A polishing head turns at 543 rpm inside this fixed guard, which also keeps the spray down; 60 are needed a year. From the head's axis and the underside of the 212 wide cap that carries it (six M6 on a 180 circle), a 130 neck turns in its middle, the head is 296 wide from 29 down and bevelled to 260 at 11 down, its shoes sweep a radius of 208, and the stone lies 226 below. Two fixed 10 mm pins at 118 to left and right, in grommets for a 16 hole with 22 flanges, hold the guard and cap against 16 N m, or 185 N m if a shoe jams, and an oil plug must be reached at the back along a 45 degree line through radius 139, 20 down.

A round, stepped cover at 60 a year is a job for spinning: one simple former and no press tool. DC01 sheet of 2 mm forms well and is painted against the wet.

The outside is 430, so the shoes turn with about 5 to spare. The crown is 266 across to the corner of its bend and flat over 261, just enough for the grommets' flanges beside the cap. From there the wall slopes at 30 degrees, which sheds water and clears the head's bevel, and then drops straight. The hem ends 38 above the stone with new abrasives.

The middle hole of 150 leaves 10 round the neck. A 22 hole in the rear slope lines up with the oil plug. Left open, it would let spray out and a finger in to the head, which turns 13 behind it. So a push-in plug of nitrile rubber, which bears the oil, closes it whenever the machine runs. The plug is a bought one for a 22 hole in 2 mm sheet, with a flat rim that takes a screwdriver to lift. The hole is cut along the 45 degree line, which makes it 22.8 long in the slope, and the rim of about 28 covers that. The plug may stand no more than 4 inside the sheet: the heads of the oil plugs pass 5.9 under the sheet, so 1.9 stays free. A jammed shoe puts 185 / 0.236 = 784 N on each pin, or 25 MPa at a grommet hole's edge.

CAD program (CadQuery, mm):

```python
"""Head bell. z = 0 is the underside of its crown, 2 below the underside of the cap; +y is the back.
BELL_TOP (that same underside), BELL_HEM and the z of FILLERS are heights above the machine's floor."""

import math
import cadquery as cq

SIDES = (-1, 1)
CLEAR = {4: 4.5, 5: 5.5, 6: 6.6, 8: 9, 10: 11, 12: 13.5, 14: 16, 16: 17.5, 20: 22}

SHEET_T = 2
POST_XS = (-118, 118)
BELL_GROMMET = (16, 10, SHEET_T)
HEAD_D, BELL_TOP, BELL_HEM, BELL_HOLE, BELL_CROWN, BELL_SLOPE, BELL_R, BELL_PCD = 430, 844, 658, 150, 266, 30, 8, 180  # the bell stands still, as the guard
FILLER_HOLE = 22  # closed by a push-in rubber plug that stands at most 4 inside the sheet
FILLERS = [((0, s * 139, 826), (0, s, 1)) for s in SIDES]

BELL_DROP = (HEAD_D - SHEET_T - BELL_CROWN) / 2 * math.tan(math.radians(BELL_SLOPE))

# the sheet's outer corners, half its thickness outside its middle line
crown_r = BELL_CROWN / 2 + SHEET_T / 2 * math.tan(math.radians(BELL_SLOPE / 2))
shoulder_z = SHEET_T / 2 - BELL_DROP + SHEET_T / 2 * math.tan(math.radians((90 - BELL_SLOPE) / 2))
hem_z = BELL_HEM - BELL_TOP

bell = (
    cq.Workplane("XZ")
    .polyline([(0, hem_z), (HEAD_D / 2, hem_z), (HEAD_D / 2, shoulder_z), (crown_r, SHEET_T), (0, SHEET_T)])
    .close()
    .revolve(360, (0, 0), (0, 1))
    .edges("%CIRCLE and (not <Z)")
    .fillet(BELL_R + SHEET_T)
    .faces("<Z")
    .shell(-SHEET_T)
)

bell = (
    bell.faces(">Z")
    .workplane(origin=(0, 0, SHEET_T))
    .tag("crown")
    .hole(BELL_HOLE)
    .workplaneFromTagged("crown")
    .polarArray(BELL_PCD / 2, 30, 360, 6)
    .hole(CLEAR[6])
    .workplaneFromTagged("crown")
    .pushPoints([(x, 0) for x in POST_XS])
    .hole(BELL_GROMMET[0])
)

(x, y, z), way = FILLERS[1]
filler = (
    cq.Workplane(cq.Plane(origin=(x, y, z - BELL_TOP), xDir=(1, 0, 0), normal=way))
    .circle(FILLER_HOLE / 2)
    .extrude(40)
)

result = bell.cut(filler)
```
